- Houses a motor's six terminals and its supply cable, IP55, and must be earthed to the housing. 30,000 a year.
- Datum: centre of the housing's pad, z from the top of the squeezed gasket, 1.2 above the pad.
- Pad: 77 square, M6 threads at (±29, ±29), bare metal. The gasket is 1.5 thick when free and clears 11 mm round each screw.
- Terminal block: 68 x 42, underside at z 14, held by M4 screws at (±11, 0). Wires come up on both its long sides.
- Lid: its joint slants 20°, falling towards +y, through z 38 at the centre. M4 screws on 116 x 123.4 in that plane, each in a tapered socket 8.1 wide and 1.5 deep. The foam seal is to be squeezed to 1.3.
- Cable glands: M25 and M20 in the +x wall, hexagons 38 and 31 over the corners.
- An earth conductor on an M5 screw.

Two joints have to close to a set height, so the box carries the stops for both. Four under the floor, 1.2 mm high, squeeze the gasket by 20%. Four tapered pegs on the rim stand 2.8 mm high, stop the lid and centre it.

It is die-cast in aluminium A380, 120 mm square with 3 mm walls and a 4 mm floor. Two windows let the wires up beside the block, which stands on two posts. The lid screws lie outside the wall, so they need no seal.

The slanted rim limits the entry wall: M25 and M20 are the largest threads that fit. They lie 37 mm apart, and the two hexagons need 34.5, so both glands turn freely. Their bosses are milled flat.

The earth path runs through bare metal: the milled stops, spot-faced screw seats in the floor, and a post with an M5 thread.

The part in FreeCAD (millimetres):

```python
"""Terminal box."""

import FreeCAD as App
import Part
from FreeCAD import Vector
from math import atan2, cos, degrees, radians, sin, sqrt, tan

DRAFT = 1.5
DIE_STOCK = 0.5
PITCH = {4: 0.7, 5: 0.8, 6: 1, 8: 1.25, 20: 1.5, 25: 1.5}
CLEAR = {4: 4.5, 5: 5.5, 6: 6.6}
SIDES = (-1, 1)
PAD_W = 77
PAD_SCREWS = 58
PAD_HOLES = [(i * PAD_SCREWS / 2, j * PAD_SCREWS / 2) for i in SIDES for j in SIDES]  # the box fits in four positions
EARTH_THREAD = 11
BOX_W, BOX_H, BOX_WALL, BOX_FLOOR, NECK_H, SPLIT_Z, SLANT = 120, 62, 3, 4, 8, 38, 20
EAR_PITCH = 116
EAR_R = 6
BOX_EAR = 7.5
RIM_T = 2.5
GASKET_GAP = 1.2
LID_GAP = 1.3
STOP_R = 5.5
PEG_R = 4.4
PEG_H = 1.5
PEG_TAPER = 23
BOX_SEAT = BOX_FLOOR - DIE_STOCK
BOND_SPOT = 11.5
STRETCH = 1 / cos(radians(SLANT))
SPLIT = App.Placement(Vector(0, 0, SPLIT_Z), App.Rotation(Vector(1, 0, 0), -SLANT))
EARS = [(i * EAR_PITCH / 2, j * EAR_PITCH / 2 * STRETCH) for i in SIDES for j in SIDES]
ENTRY_SEAT, ENTRY_RIM, ENTRY_L = 61.5, 7, 8  # the bosses stand 1 proud of the rims, so that a gland's hexagon turns free
ENTRIES = ((25, -34, 30), (20, 2, 22))  # IEC 60423 thread, y, z: the largest that the slanted wall takes
BOX_EARTH, BOX_EARTH_TOP = (-46, -24), 24
POST_TOP = 14
POST_THREAD = 9
STUD_PITCH = 22
POSTS = [(s * STUD_PITCH / 2, 0) for s in SIDES]
X, Z = Vector(1, 0, 0), Vector(0, 0, 1)


def tapped(d, depth):
    """The room of a blind thread down from z = 0, drilled two pitches deeper."""
    core, floor = (d - PITCH[d]) / 2, -depth - 2 * PITCH[d]
    tip = core * tan(radians(20))
    thread = Part.makeCylinder(d / 2, depth, Vector(0, 0, -depth))
    drill = Part.makeCylinder(core, -floor, Vector(0, 0, floor))
    return thread.multiFuse([drill, Part.makeCone(0, core, tip, Vector(0, 0, floor - tip))])


def core_pin(d, depth):
    """The cored lead of a thread, down from z = 0."""
    top = (d - PITCH[d]) / 2 - 0.25
    return Part.makeCone(top - depth * tan(radians(1)), top, depth, Vector(0, 0, -depth))


def rounded(w, h, radius, z):
    """A rectangular wire with round corners, centred on the Z axis."""
    corners = []
    for i, (sx, sy) in enumerate(((1, 1), (-1, 1), (-1, -1), (1, -1))):
        centre = Vector(sx * (w / 2 - radius), sy * (h / 2 - radius), z)
        angles = [radians(90 * i + a) for a in (0, 45, 90)]
        corners.append([centre + Vector(radius * cos(a), radius * sin(a), 0) for a in angles])
    edges = []
    for i, (start, mid, end) in enumerate(corners):
        edges.append(Part.LineSegment(corners[i - 1][2], start).toShape())
        edges.append(Part.Arc(start, mid, end).toShape())
    return Part.Wire(edges)


def tapered(w, h, radius, z, amount, taper):
    """A rounded block from z to z + amount, narrowing on the way."""
    inset = abs(amount) * tan(radians(taper))
    end = rounded(w - 2 * inset, h - 2 * inset, radius - inset, z + amount)
    return Part.makeLoft([rounded(w, h, radius, z), end], True, True)


def round_bottom(body, z, radius):
    return body.makeFillet(radius, [e for e in body.Edges if abs(e.CenterOfMass.z - z) < 1e-3])


def box_plan(inset, radius, z):
    """The walls of the box, scooped round the four screws."""
    half, ear, scoop = BOX_W / 2 - inset, EAR_PITCH / 2, EAR_R - 1.2 + inset
    # centre (a, b) of the round between wall and scoop
    a = half - radius
    b = ear - sqrt((scoop + radius) ** 2 - (ear - a) ** 2)
    angle = atan2(ear - b, ear - a)
    first = [Vector(a + radius * cos(t), b + radius * sin(t), z) for t in (0, angle / 2, angle)]
    middle = Vector(ear - scoop * sqrt(0.5), ear - scoop * sqrt(0.5), z)
    last = [Vector(p.y, p.x, z) for p in reversed(first)]
    edges = []
    for i in range(4):
        turn = App.Rotation(Z, 90 * i)
        p = [turn.multVec(v) for v in first + [middle] + last + [Vector(-b, half, z)]]
        edges += [
            Part.Arc(p[0], p[1], p[2]).toShape(),
            Part.Arc(p[2], p[3], p[4]).toShape(),
            Part.Arc(p[4], p[5], p[6]).toShape(),
            Part.LineSegment(p[6], p[7]).toShape(),
        ]
    return Part.Wire(edges)


def box_block(inset, bottom):
    """The drafted block on box_plan, from BOX_H down to bottom."""
    draft = (BOX_H - bottom) * tan(radians(DRAFT))
    return Part.makeLoft([box_plan(inset, 3, BOX_H), box_plan(inset + draft, 3 - draft, bottom)], True, True)


def box_rim():
    half = (BOX_W + 1) / 2
    corners = [(-half, -half), (half, -half), (half, half), (-half, half), (-half, -half)]
    points = [SPLIT.multVec(Vector(x, y * STRETCH, 0)) - Vector(0, 0, RIM_T) for x, y in corners]
    return Part.Face(Part.makePolygon(points)).extrude(Vector(0, 0, RIM_T))


def box_room():
    room = round_bottom(box_block(BOX_WALL, NECK_H + BOX_WALL), NECK_H + BOX_WALL, 1)
    # a thicker wall for the entry threads
    thick = tapered(2 * ENTRY_L + 1, 72, 3, NECK_H, BOX_H, DRAFT)
    room = room.cut(thick.translated(Vector(ENTRY_SEAT, -18, 0)))
    pad_w = PAD_W - 2 * BOX_WALL
    pad = tapered(pad_w, pad_w, 4, NECK_H + BOX_WALL, BOX_FLOOR - NECK_H - BOX_WALL, 4)
    return room.fuse(round_bottom(pad, BOX_FLOOR, 1)).removeSplitter()


def entry_pins():
    length = ENTRY_L + 2
    return [
        Part.makeCone(d / 2 - 1.7, d / 2 - 1.1, length, Vector(ENTRY_SEAT + DIE_STOCK - length, y, z), X)
        for d, y, z in ENTRIES
    ]


def box_casting():
    box = round_bottom(box_block(0, NECK_H), NECK_H, 1.2)
    parts = [tapered(PAD_W + 1, PAD_W + 1, 7, NECK_H, -NECK_H, 4), box_rim()]
    below_ears = Part.makeBox(200, 200, 100, Vector(-100, -100, -100 - BOX_EAR)).transformed(SPLIT.toMatrix())
    for ear in EARS:
        at = SPLIT.multVec(Vector(*ear, 0)) + Vector(0, -0.8, 3)
        cone = Part.makeCone(EAR_R + 0.4, EAR_R + 1.2, 16, at - Vector(0, 0, 16))
        # the seam of the cone lies inside the wall
        cone = cone.rotated(at, Z, degrees(atan2(-at.y, -at.x)))
        parts.append(cone.cut(below_ears))
    box = box.multiFuse(parts)
    box = box.cut(Part.makeBox(200, 200, 100, Vector(-100, -100, 0)).transformed(SPLIT.toMatrix()))
    bosses = []
    for d, y, z in ENTRIES:
        r = (d + ENTRY_RIM) / 2
        bosses.append(Part.makeCone(r + 0.3, r, 5, Vector(ENTRY_SEAT + DIE_STOCK - 5, y, z), X))
    box = box.multiFuse(bosses).removeSplitter()
    box = box.cut(box_room())
    for pin in entry_pins():
        box = box.cut(pin)

    # stops for both gaskets, a pad for the gate, posts for the block and the earth screw, windows for the leads
    stop_h = GASKET_GAP + DIE_STOCK
    parts = [Part.makeCone(STOP_R - 0.1, STOP_R, stop_h, Vector(x, y, -stop_h)) for x, y in PAD_HOLES + [(0, 0)]]
    peg_h = LID_GAP + PEG_H
    peg_top = PEG_R - peg_h * tan(radians(PEG_TAPER))
    for ear in EARS:
        parts.append(Part.makeCone(PEG_R, peg_top, peg_h, Vector(*ear, 0)).transformed(SPLIT.toMatrix()))
    for x, y in POSTS:
        parts.append(Part.makeCone(4.7, 4.2, POST_TOP - BOX_FLOOR, Vector(x, y, BOX_FLOOR)))
    earth = Vector(*BOX_EARTH, BOX_EARTH_TOP + DIE_STOCK)
    earth_h = BOX_EARTH_TOP - NECK_H - 1
    parts.append(Part.makeCone(5.5, 5, earth_h, earth - Vector(0, 0, earth_h)))
    box = box.multiFuse(parts)
    box = box.cut(core_pin(5, EARTH_THREAD).translated(earth))
    window = tapered(45, 23, 5, BOX_FLOOR, -BOX_FLOOR, 5)
    for s in SIDES:
        box = box.cut(window.translated(Vector(0, s * 21, 0)))
    return box.removeSplitter()


box = box_casting()
box = box.cut(Part.makeBox(200, 200, 10, Vector(-100, -100, -10 - GASKET_GAP)))
cuts = [Part.makeCylinder(CLEAR[6] / 2, BOX_H, Vector(x, y, -5)) for x, y in PAD_HOLES]
for spot in [(x, y, BOX_SEAT) for x, y in PAD_HOLES] + [(*BOX_EARTH, BOX_EARTH_TOP)]:
    cuts.append(Part.makeCylinder(BOND_SPOT / 2, 2, Vector(*spot)))
for x, y in POSTS:
    cuts.append(tapped(4, POST_THREAD).translated(Vector(x, y, POST_TOP)))
cuts.append(tapped(5, EARTH_THREAD).translated(Vector(*BOX_EARTH, BOX_EARTH_TOP)))
for ear in EARS:
    hole = Part.makeCylinder(2, LID_GAP + PEG_H + BOX_EAR + 2, Vector(*ear, -BOX_EAR - 2))
    cuts.append(hole.transformed(SPLIT.toMatrix()))
for d, y, z in ENTRIES:
    cuts.append(Part.makeCylinder(d / 2, ENTRY_L + 2, Vector(ENTRY_SEAT - ENTRY_L - 2, y, z), X))
    cuts.append(Part.makeCylinder((d + ENTRY_RIM) / 2 + 1, 2, Vector(ENTRY_SEAT, y, z), X))
for tool in cuts:
    box = box.cut(tool)

result = box.removeSplitter()
Part.show(result)
```
